A thin round screen guards the inlet of a vacuum pump, and this part keeps it on its ledge. The inlet's bore is 153 mm. Just above the screen runs a groove, 154.5 mm across and 1.7 mm wide, its lower edge level with the screen's top. A seal carrier sits in the same bore and ends 2.9 mm above the groove. A technician must be able to take the part out and put it back from above with ordinary pliers, and it may cover little of the opening. It must hold through bakes at 100 °C in high vacuum, and the pump may hang or stand. Allow for 400 a year.

An open hoop of spring wire does this with one piece and no screws that could fall into the pump. I bend it from 1.5 mm 301, which keeps its spring and needs no plating in vacuum. The wire fits the 1.7 mm groove with 0.2 mm to spare. Its centre lies on the 153 mm bore, so half its thickness is in the groove and half stands over the screen's edge.

As fitted, the hoop covers 340°. Both ends turn inward with a 3 mm radius into ears with 6 mm of straight wire, about 18 to 20 mm apart. To leave the groove the hoop must shrink by 1.5 mm in diameter, which closes the gap by π × 1.5 = 4.7 mm, so the pliers have ample travel. The ears lie flat, clear of the seal carrier.

The program draws the hoop free, as it is bent. Bent to its fitted size, it would measure 153 + 1.5 = 154.5 mm over the wire, just the groove's diameter, and would not press outward at all; a knock could shake it out of a hanging pump. So the wire is bent wider, to 153 × 340 / 315 = 165 mm across its centre line, where the same length covers 315°. The ears then stand about 51 to 55 mm apart, and fingers close the soft hoop until the pliers can take them. Squeezed into the bore and let go, it then springs out into the groove and stays there.

CAD program (build123d, mm):

```python
"""Screen ring, drawn free, as it is bent; in its groove it closes to 153 mm across its centre line, covering 340°. Pliers draw its ears together to lift it out."""

from build123d import *

ISO_RECESS = 153
RING_WIRE = 1.5
RING_ARC, RING_FREE = 340, 315  # arc as fitted and free
FREE_R = ISO_RECESS / 2 * RING_ARC / RING_FREE  # the same length of wire, so that it springs out into its groove
EAR_R = 3
EAR_L = 6

with BuildPart() as wire:
    with BuildLine():
        hoop = CenterArc((0, 0), FREE_R, 0, RING_FREE)
        for end, way in (0, -1), (1, 1):
            bend = JernArc(hoop @ end, way * (hoop % end), EAR_R, way * 90)
            Line(bend @ 1, bend @ 1 + EAR_L * (bend % 1))
    with BuildSketch(Plane(bend @ 1, z_dir=bend % 1).offset(EAR_L)):
        Circle(RING_WIRE / 2)
    sweep()

result = wire.part
```
